Trailing wheel of a small indoor robot car, unpowered.

- Axle: fixed 4 mm steel rivet, 12.5 mm above the floor.
- Fork: inner faces 17 mm apart. Above the axle it leaves a radius of 14 mm free.
- Load: 7 N.
- Speed: up to 900 rpm, when the car spins on the spot.
- The wheel is swung sideways on its contact patch whenever the car turns, and should resist this little.
- No lubrication in service.
- 20,000 a year.

Polypropylene runs dry on steel at this light load, so the wheel needs no bush. The axle's height fixes its diameter at 25 mm.

The tread is 13.5 mm wide but crowned, 1.8 mm lower at the edges. On a hard floor it touches only near the middle, so it pivots easily when the car turns. The hub is longer, 16.4 mm, and keeps the wheel upright between the fork's faces with 0.3 mm of play on each side.

A solid wheel this thick would sink and cool slowly. Pockets are therefore cored from one side between six ribs, and a 2.6 mm web closes the other. The mould parts on the crown, the largest diameter.

The bore is formed by two pins that meet in the middle. It is 4.2 mm there and opens to nearly 4.4 mm at its ends with the draft.

The part in CadQuery (millimetres):

```python
"""Caster wheel."""

import math
import cadquery as cq

DRAFT, CORE_DRAFT = 1, 0.6  # degrees, on moulded walls and on bosses and core pins
ROLLER_D, ROLLER_W, ROLLER_CROWN, ROLLER_WALL, ROLLER_DISH, ROLLER_HUB, ROLLER_BORE, ROLLER_RIBS = 25, 13.5, 1.8, 2.6, 0.4, (8.4, 16.4), 4.2, 6


def tan(degrees):
    return math.tan(math.radians(degrees))


r, side, (hub_d, hub_l) = ROLLER_D / 2, ROLLER_W / 2, ROLLER_HUB
inner_r, web, pocket_r = r - ROLLER_CROWN - 1, side - ROLLER_DISH - ROLLER_WALL, r - ROLLER_CROWN / 2 - ROLLER_WALL
lean = (web + side) * tan(DRAFT)

# cored out between ribs from its far side
pocket_section = (
    cq.Sketch()
    .polygon([
        (hub_d / 2 + 0.2, -side),
        (pocket_r, -side),
        (pocket_r - lean, web),
        (hub_d / 2 + 0.2 + lean, web),
        (hub_d / 2 + 0.2, -side),
    ])
    .vertices(">Y")
    .fillet(0.7)
)
pockets = cq.Workplane("XZ").placeSketch(pocket_section).revolve(360, (0, 0, 0), (0, 1, 0))
rib_half = 0.3 * ROLLER_WALL
rib = (
    cq.Workplane("YZ", origin=((hub_d - 1) / 2, 0, 0))
    .polyline([(-rib_half, web), (rib_half, web), (rib_half - lean, -side), (lean - rib_half, -side)])
    .close()
    .extrude(pocket_r - hub_d / 2 + 1)
)
for i in range(ROLLER_RIBS):
    pockets = pockets.cut(rib.rotate((0, 0, 0), (0, 0, 1), i * 360 / ROLLER_RIBS))

half = [
    (inner_r, side),
    (inner_r - ROLLER_DISH, side - ROLLER_DISH),
    (hub_d / 2, side - ROLLER_DISH),
    (hub_d / 2 - 0.4, hub_l / 2),
    (0, hub_l / 2),
]
outline = (
    cq.Workplane("XY")
    .moveTo(r - ROLLER_CROWN, -side)
    .threePointArc((r, 0), (r - ROLLER_CROWN, side))
    .polyline(half + [(x, -z) for x, z in reversed(half)], includeCurrent=True)
    .close()
)
section = cq.Sketch().face(outline.val()).vertices(">X").fillet(0.8)
wheel = cq.Workplane("XZ").placeSketch(section).revolve(360, (0, 0, 0), (0, 1, 0)).cut(pockets)

mouth = ROLLER_BORE / 2 + hub_l / 2 * tan(CORE_DRAFT)
bore = (
    cq.Workplane("XZ")
    .polyline([(0, -hub_l / 2), (mouth, -hub_l / 2), (ROLLER_BORE / 2, 0), (mouth, hub_l / 2), (0, hub_l / 2)])
    .close()
    .revolve(360, (0, 0, 0), (0, 1, 0))
)

result = wheel.cut(bore)
```
